This two-armed lever turns on a robot's elbow and passes the levelling force from rod to rod. Measure from the elbow axis and outward from the upper arm's end face. Beyond 146 mm from the elbow axis the upper arm's side stands out to +30 mm. The upper arm is about 190 mm wide and, leaning fully forward, lies 29° below the line to the rear pin; there the lever's rear arm must pass over its edge. A 40 mm stub carries two taper roller bearings, 40 × 68 × 19 mm, at 19–38 and 50–69 mm, with a 50 × 68 × 8 mm seal on the arm's side and a lock nut (68 mm socket) under a 96 mm cap, six M6 on 82 mm, outside. The rods, at −95 to −35 mm, hang on pins 350 mm out at 37° and 156° from level. Each pin has a 40 mm shank and a 78 mm head at +61 mm, four M6 on 60 mm. A cable holder, two M6 52 mm apart, sits 264 mm along the front arm, 52 mm above its line, at +52 mm, facing 45° outward. Rods exert 3 kN in work; hitting the end stop puts 39 kN on the front pin and 26 kN on the rear, which may bend the part but not break it. 300 a year.

Pins, bearings and holder lie at different depths, which suits a casting better than welded plate. I choose ductile iron because it yields before it breaks. 

A 24 mm web joins a 112 mm hub to two 84 mm lugs. It begins at +35 mm, so the rear arm passes over the upper arm's side with 5 mm to spare. The rear lug passes beside it: it stays 128 mm from the upper arm's middle, which is about 95 mm from its edge. The lugs reach in to −31 mm, 4 mm short of the rods, and give each pin 92 mm of bore. The rods pull about 112 mm beside the web: 3 kN makes 336 N m, about 80 MPa in the rear arm, where a 10 mm pocket thins the web. The end stop's 26 kN makes it over 600 MPa: the arm bends, and whether it breaks must be tested. The front arm, which takes more, has a rib behind it that makes it 46 mm deep.

The hub is bored from both sides to a 12 mm land, against which the bearings' outer rings seat. All three eyes are cored, leaving 3 to 8 mm a side to bore.

The model, in CadQuery:

```python
"""Elbow plate.

The elbow axis is the Y axis, and +Y looks outward; the upper arm's end face lies at Y = 195. X points forward, Z up."""

import math
import cadquery as cq

LEVER = 350  # from the elbow axis to each rod's pin
REAR_LEVER_ANGLE = 156
FRONT_LEVER_ANGLE = 37
DRAFT = 1.5
STOCK = 3  # on the machined faces of castings
PLATE_BREAK, CAST_BREAK = 0.5, 1  # chamfers on the cut edges that a hand meets; a cast outline strays further
BREAK_RUN_OUT = 0.5  # how far such a chamfer is cut on past its edge
PRESS = 0.04  # a bearing's seat under its outer ring
CLEARANCE = {8: 9}
PITCH = {6: 1}
TAP_DRILL = {6: 5}


def polar(r, angle):
    return r * math.cos(math.radians(angle)), r * math.sin(math.radians(angle))


def spoke(r, angle, y=0):
    """A point at that radius and elevation about a link's Y axis."""
    x, z = polar(r, angle)
    return cq.Vector(x, y, z)


REAR_PIN = spoke(LEVER, REAR_LEVER_ANGLE)
FRONT_PIN = spoke(LEVER, FRONT_LEVER_ANGLE)

BEARING_OUTSIDE, BEARING_CUP_W = 68, 14.5  # 32008
NUT_WELL = 70  # the bore round the nut, which lets its socket in
CAP = (6, 82, 6)  # screw, circle, count
PIN_SHANK = 40  # the shaft under the seal
PIN_HEAD = (6, 60, 4)  # screw, circle, count
CLAMP_HALF_PITCH = 26  # conduit clamp: half the screw pitch


def belt(circles, y):
    """Tangent outline, anticlockwise, round circles (x, z, r); a negative r is a hollow."""
    outline = cq.Workplane("XZ", origin=(0, y, 0))
    if len(circles) == 1:
        u, v, r = circles[0]
        return outline.moveTo(u, v).circle(r).val()
    normals = [math.degrees(math.atan2(b[1] - a[1], b[0] - a[0]) - math.acos((a[2] - b[2]) / math.dist(a[:2], b[:2])))
               for a, b in zip(circles, circles[1:] + circles[:1])]
    rim = lambda c, angle: (c[0] + polar(c[2], angle)[0], c[1] + polar(c[2], angle)[1])
    outline = outline.moveTo(*rim(circles[0], normals[-1]))
    for k, c in enumerate(circles):
        come, go = normals[k - 1], normals[k]
        sweep = (go - come) % 360 if c[2] > 0 else -((come - go) % 360)
        outline = (outline.threePointArc(rim(c, come + sweep / 2), rim(c, go))
                   .lineTo(*rim(circles[(k + 1) % len(circles)], go)))
    return outline.wire().val()


def draft_loss(height, parting):
    """How far a cast side has drawn in at that height."""
    return abs(height - parting) * math.tan(math.radians(DRAFT))


def slab(circles, low, high, parting, edge):
    """An outline drawn from low to high along Y, widest at the parting, with its free ends rounded."""
    widest = min(max(parting, low), high)
    levels = sorted({low, widest, high})
    wires = [belt([(u, v, r - draft_loss(h, widest)) for u, v, r in circles], h) for h in levels]
    solid = cq.Workplane(obj=cq.Solid.makeLoft(wires, True))
    return solid.faces("|Y").filter(lambda f: abs(f.Center().y - widest) > 0.01).edges().fillet(edge)


def disc(at, r, low, high, parting, edge):
    return slab([(at.x, at.z, r)], low, high, parting, edge)


def blend(body, solid, radius):
    """Adds a solid to the casting being built, with a fillet where the two meet."""
    old = cq.Compound.makeCompound(body.edges().vals() + solid.edges().vals())
    return (body.union(solid).edges()
            .filter(lambda e: cq.Vertex.makeVertex(*e.positionAt(0.5).toTuple()).distance(old) > 0.01)
            .fillet(radius))


def turned(profile, at=cq.Vector(0, 0, 0), angle=360):
    """A solid of revolution from points (r, y), about the line along Y through a point."""
    return cq.Workplane("XY").polyline(profile).close().revolve(angle, (0, 0, 0), (0, 1, 0)).translate(at)


def tapped(places, size, depth):
    """Tapped holes, down from the places on a workplane."""
    r, full = TAP_DRILL[size] / 2, depth + 3 * PITCH[size]
    hole = (cq.Workplane("XZ")
            .polyline([(0, -full - 0.6 * r), (r, -full), (r, -depth), (size / 2, -depth), (size / 2, 0), (0, 0)]).close()
            .revolve(360, (0, 0, 0), (0, 1, 0)).val())
    return places.eachpoint(lambda loc: hole.moved(loc), True)


def rim_vee(r, y, way, parting, lead=CAST_BREAK):
    """The cutter's section that breaks the edge of a boss at 45 degrees, tip first; way: 1 where the face looks along +Y, or -1."""
    depth = lead + BREAK_RUN_OUT
    tip = r - draft_loss(y, parting) + BREAK_RUN_OUT
    return [(tip, y - way * depth), (tip + 2 * depth, y + way * depth), (tip - 2 * depth, y + way * depth)]


LUG_R = 42
ROD_Y = (100, 160)  # the eyes of both rods
ROD_GAP = 4
FAR_LUG = (ROD_Y[1] + ROD_GAP, 256)  # on the elbow plate
HEAD_FAR = 195

PLATE_PARTING = 235
PLATE_Y = (230, 254)
PLATE_HUB_R, PLATE_HUB_Y = 56, (205, 281)
PLATE_RISE = spoke(1, FRONT_LEVER_ANGLE + 90)
PLATE_PAD = spoke(264, FRONT_LEVER_ANGLE, PLATE_PARTING + 12) + PLATE_RISE * 52  # a facet at 45 degrees for the conduit's clamp
PLATE_CLAMP = cq.Plane(PLATE_PAD, spoke(1, FRONT_LEVER_ANGLE), PLATE_RISE + cq.Vector(0, 1, 0))
PLATE_SEATS = (36, 28)  # depth of the outer and the inner bearing seat
LEVER_ROOT = 54  # the front lever runs into the hub over so many degrees to each side
FRONT_POCKET, REAR_POCKET = PLATE_PARTING + 1, PLATE_Y[1] - 10  # their floors


def elbow_plate_body():
    at = lambda r, angle, size: (*polar(r, angle), size)
    body = slab([(0, 0, PLATE_HUB_R - 3), at(LEVER, FRONT_LEVER_ANGLE, LUG_R - 11), (-18, 292, -200), at(LEVER, REAR_LEVER_ANGLE, LUG_R - 9)],
                *PLATE_Y, PLATE_PARTING, 4)
    body = blend(body, slab([(0, 0, PLATE_HUB_R - 8), at(LEVER, FRONT_LEVER_ANGLE, LUG_R - 16)],
                            HEAD_FAR + 13, PLATE_PARTING, PLATE_PARTING, 6), 8)
    corners = [PLATE_PAD + spoke(u, FRONT_LEVER_ANGLE) + PLATE_RISE * v for u, v in ((-32, 7), (-40, -28), (40, -28), (32, 7))]
    pad = slab([(p.x, p.z, 4) for p in corners], PLATE_PARTING - 13, PLATE_Y[1] + 4, PLATE_PARTING, 1)
    body = body.union(pad.cut(cq.Workplane(PLATE_CLAMP).rect(200, 200).extrude(100)))
    body = body.cut(slab([at(96, FRONT_LEVER_ANGLE, 28), at(275, FRONT_LEVER_ANGLE, 17)], FRONT_POCKET, PLATE_Y[1] + 1, 300, 5))
    body = body.cut(slab([at(100, REAR_LEVER_ANGLE - 6, 27), at(275, REAR_LEVER_ANGLE, 20)], REAR_POCKET, PLATE_Y[1] + 1, 300, 4))
    body = blend(body, disc(cq.Vector(0, 0, 0), PLATE_HUB_R, PLATE_HUB_Y[0] - STOCK, PLATE_HUB_Y[1] + STOCK, PLATE_PARTING, 2), 5)
    for pin in (FRONT_PIN, REAR_PIN):
        body = blend(body, disc(pin, LUG_R, FAR_LUG[0] - STOCK, FAR_LUG[1] + STOCK, PLATE_PARTING, 2), 2.5)
    return body


plate = elbow_plate_body()

# clamping holes, countersunk on both sides
r = CLEARANCE[8] / 2
for radius, angle, low, high in ((110, FRONT_LEVER_ANGLE, HEAD_FAR + 13, FRONT_POCKET), (265, FRONT_LEVER_ANGLE, HEAD_FAR + 13, FRONT_POCKET),
                                 (110, REAR_LEVER_ANGLE - 5, PLATE_Y[0], REAR_POCKET), (265, REAR_LEVER_ANGLE, PLATE_Y[0], REAR_POCKET)):
    plate = plate.cut(turned([(0, low - 1), (r + 2 * CAST_BREAK, low - 1), (r, low + CAST_BREAK),
                              (r, high - CAST_BREAK), (r + 2 * CAST_BREAK, high + 1), (0, high + 1)], spoke(radius, angle)))

# hub: both faces, the nut well, both bearing seats and the land between them
low, high = PLATE_HUB_Y
face, well = PLATE_HUB_R + 1, NUT_WELL / 2
seat, land = (BEARING_OUTSIDE - PRESS) / 2, (BEARING_OUTSIDE - 6) / 2
well_y = high - (PLATE_SEATS[0] - BEARING_CUP_W - 1)
plate = plate.cut(turned([
    (0, low - STOCK - 0.5), (face, low - STOCK - 0.5), (face, low),
    (seat + 0.8, low), (seat, low + 0.8), (seat, low + PLATE_SEATS[1]),
    (land, low + PLATE_SEATS[1]), (land, high - PLATE_SEATS[0]),
    (seat, high - PLATE_SEATS[0]), (seat, well_y - 0.4), (seat + 0.4, well_y),
    (well, well_y), (well, high - 0.8), (well + 0.8, high),
    (face, high), (face, high + STOCK + 0.5), (0, high + STOCK + 0.5),
]))

# lugs: both faces, the pin bore and the pin screws
low, high = FAR_LUG
face, bore = LUG_R + 2, PIN_SHANK / 2
for pin in (FRONT_PIN, REAR_PIN):
    plate = plate.cut(turned([
        (0, low - STOCK - 0.5), (face, low - STOCK - 0.5), (face, low),
        (bore, low), (bore, high - 0.8), (bore + 0.8, high),
        (face, high), (face, high + STOCK + 0.5), (0, high + STOCK + 0.5),
    ], pin))
    head = cq.Workplane("ZX", origin=(pin.x, high, pin.z))
    plate = plate.cut(tapped(head.polarArray(PIN_HEAD[1] / 2, 45, 360, PIN_HEAD[2]), PIN_HEAD[0], 15))

# cap screws
hub_face = cq.Workplane("ZX", origin=(0, PLATE_HUB_Y[1], 0))
plate = plate.cut(tapped(hub_face.polarArray(CAP[1] / 2, 0, 360, CAP[2]), CAP[0], 15))

# clamp screws
plate = plate.cut(tapped(cq.Workplane(PLATE_CLAMP).pushPoints([(-CLAMP_HALF_PITCH, 0), (CLAMP_HALF_PITCH, 0)]), 6, 15))

# rims of the hub; the inner one stops at the front lever, where it ends in the cutter's cone
plate = plate.cut(turned(rim_vee(PLATE_HUB_R, PLATE_HUB_Y[1], 1, PLATE_PARTING)))
start, end = FRONT_LEVER_ANGLE - LEVER_ROOT, FRONT_LEVER_ANGLE + LEVER_ROOT
vee = rim_vee(PLATE_HUB_R, PLATE_HUB_Y[0], -1, PLATE_PARTING)
plate = plate.cut(turned(vee, angle=360 - (end - start)).rotate((0, 0, 0), (0, 1, 0), -start))
tip, outer = vee[:2]
for angle, turn in ((start, -1), (end, 1)):
    cone = (cq.Workplane("XY").polyline([tip, outer, (tip[0], outer[1])]).close()
            .revolve(180, (tip[0], tip[1], 0), (tip[0], tip[1] + turn, 0)))
    plate = plate.cut(cone.rotate((0, 0, 0), (0, 1, 0), -angle))

# rims of the lugs
for pin in (FRONT_PIN, REAR_PIN):
    plate = plate.cut(turned(rim_vee(LUG_R, FAR_LUG[1], 1, PLATE_PARTING, PLATE_BREAK), pin))
    plate = plate.cut(turned(rim_vee(LUG_R, FAR_LUG[0], -1, PLATE_PARTING), pin))

result = plate
```
